In a four-pole alternator rotor, 16 aluminium damper bars must be joined electrically at both ends of the laminated core, and the joint must also clamp the laminations. From the shaft's axis, each pole has a neck 64 wide, round which the field coil is wound, and from 76 outward a shoe 120 wide, whose face reaches 99 inside a stator bore of 200; the bars are 6 across, lie at a radius of 92, 6° and 18° to each side of the pole's middle, and stand 5 out of the core. Two 8 mm rods per pole pass through at 80 out and 18 to each side, the shaft has a 65 collar at one end of the core and a key reaching a radius of 34 that the core slides over, and 2,400 pieces a year serve both ends at 1,500 rpm.

One plate at each end joins all 16 bars, so current can also pass from pole to pole. It is laser-cut from 3 mm aluminium 1350, which conducts well and welds to the aluminium bars, and tumbled to take off burrs that would cut the coils' insulation.

The outline follows the core, with necks 64 wide, because the coils are wound round core and plates together. The pole faces reach 98.5, 0.5 less than the core, so a plate that sits slightly off still can't touch the stator.

The bars stand 5 - 3 = 2 out of the plate, which gives the weld metal to melt. Their holes are 6.2, leaving at least 3 to the rim. The rods' holes are 8.4, so they slide through freely.

The bore is 70. It clears the 65 collar and lets the key pass at a radius of 34, so the same plate fits both ends. Between the poles, 32 x 1.414 - 35 = 10 of metal remains.

The model, in FreeCAD:

```python
"""Damper plate. Shorts the damper bars, which hold the stack together between the two plates."""

import math

import FreeCAD as App
import Part
from FreeCAD import Vector

STATOR_BORE = 200
AIR_GAP = 1
POLE_W = 64
SHOE_W = 120
SHOE_Z = 76
SHOE_OFFSET = 5  # of each pole face's centre: the gap opens from 1 to 2 at the tips, which rounds the wave
DAMPER_T, DAMPER_D, DAMPER_R, DAMPER_TURNS = 3, 6, 92, (-18, -6, 6, 18)
COIL_ROD_D = 8
COIL_ROD_Y = 18
X = Vector(1, 0, 0)
DAMPER_BARS = [App.Rotation(X, 90 * k + turn).multVec(Vector(0, 0, DAMPER_R)) for k in range(4) for turn in DAMPER_TURNS]
COIL_RODS = [App.Rotation(X, 90 * k).multVec(Vector(0, s * COIL_ROD_Y, SHOE_Z + COIL_ROD_D / 2)) for k in range(4) for s in (-1, 1)]


def four_poles(radius, bore, span, play):
    """The rotor's outline, with holes for the damper bars and the coil rods."""
    start, length = span[0], span[1] - span[0]
    tip_z = SHOE_OFFSET + math.sqrt((radius - SHOE_OFFSET) ** 2 - (SHOE_W / 2) ** 2)
    sides = Part.makePolygon([Vector(start, y, z) for y, z in (
        (SHOE_W / 2, tip_z),
        (SHOE_W / 2, SHOE_Z),
        (POLE_W / 2, SHOE_Z),
        (POLE_W / 2, 0),
        (-POLE_W / 2, 0),
        (-POLE_W / 2, SHOE_Z),
        (-SHOE_W / 2, SHOE_Z),
        (-SHOE_W / 2, tip_z),
    )])
    pole_face = Part.Arc(
        Vector(start, -SHOE_W / 2, tip_z),
        Vector(start, 0, radius),
        Vector(start, SHOE_W / 2, tip_z),
    ).toShape()
    pole = Part.Face(Part.Wire([pole_face] + sides.Edges)).extrude(X * length)
    poles = [pole.rotated(Vector(0, 0, 0), X, 90 * k) for k in range(4)]
    body = poles[0].multiFuse(poles[1:]).removeSplitter()

    holes = [Part.makeCylinder(bore / 2, length, X * start, X)]
    for places, d in ((DAMPER_BARS, DAMPER_D + 0.2), (COIL_RODS, COIL_ROD_D + play)):
        holes += [Part.makeCylinder(d / 2, length, place + X * start, X) for place in places]
    return body.cut(holes)


result = four_poles(STATOR_BORE / 2 - AIR_GAP - 0.5, 70, (0, DAMPER_T), 0.4)
Part.show(result)
```
